Six small lamps shine down into the cylinders of a see-through engine from a circuit board in its head. The board is 1 thick and translucent, so light leaks out of its back and spoils the effect. Cover it.

Datum: on the board's top face, midway between its two fixing posts, x lengthwise, z up. The board is 8 wide and runs from x = −111 to 95. The lamps are on its underside at x = ±18, ±54 and ±90. Wires are soldered on from x = −108.5 to −94.7. Posts below the board, at (±72, 0), take 2.2 × 6.5 tapping screws that pass through your piece and the board. Valve guides stand on both sides, 5 from the centre line, and there is free height up to z = 12.

No load but the screws; warm air from the lamps is negligible. 30,000 a year.

Opaque red ABS stops the light, and a strip as wide as the board, 8, stays 1 clear of the valve guides. It is 185 long: 2.5 past the end lamps, and about 2 short of the nearest soldered wire.

A flat strip 1 thick would bow between screws 144 apart and let light out along its edges. So the bar is a shallow tray, with a 1 mm base on the board and a rim 1.2 thick that rises to 3.4. The rim stiffens bar and board together.

The base stays at 1 under the screw heads as well. With the board that makes 2, and leaves 4.5 of the screw in the post. The 2.7 holes give the screws some play for the shrinkage of a long moulding.

The tray opens upward and its corners are round, so a plain two-plate mould makes it, parted on the flat back.

The model, in CadQuery:

```python
"""Lamp bar. Backs the lamp board and keeps its light down"""

import cadquery as cq

DRAFT = 0.6
CLEAR = 2.7

PITCH = 36
LAMP_SCREWS = [(-72, 0), (72, 0)]
BAR_T = 1


def outline(length, width, r):
    return cq.Sketch().rect(length, width).vertices().fillet(r)


cover = (
    cq.Workplane("XY")
    .placeSketch(outline(5 * PITCH + 5, 8, 2))
    .extrude(3.4, taper=DRAFT)
    .copyWorkplane(cq.Workplane("XY", origin=(0, 0, 3.4)))
    .placeSketch(outline(5 * PITCH + 2.6, 5.6, 1))
    .cutBlind(BAR_T - 3.4, taper=DRAFT)
    .copyWorkplane(cq.Workplane("XY", origin=(0, 0, 3.4)))
    .pushPoints(LAMP_SCREWS)
    .hole(CLEAR)
)

result = cover
```
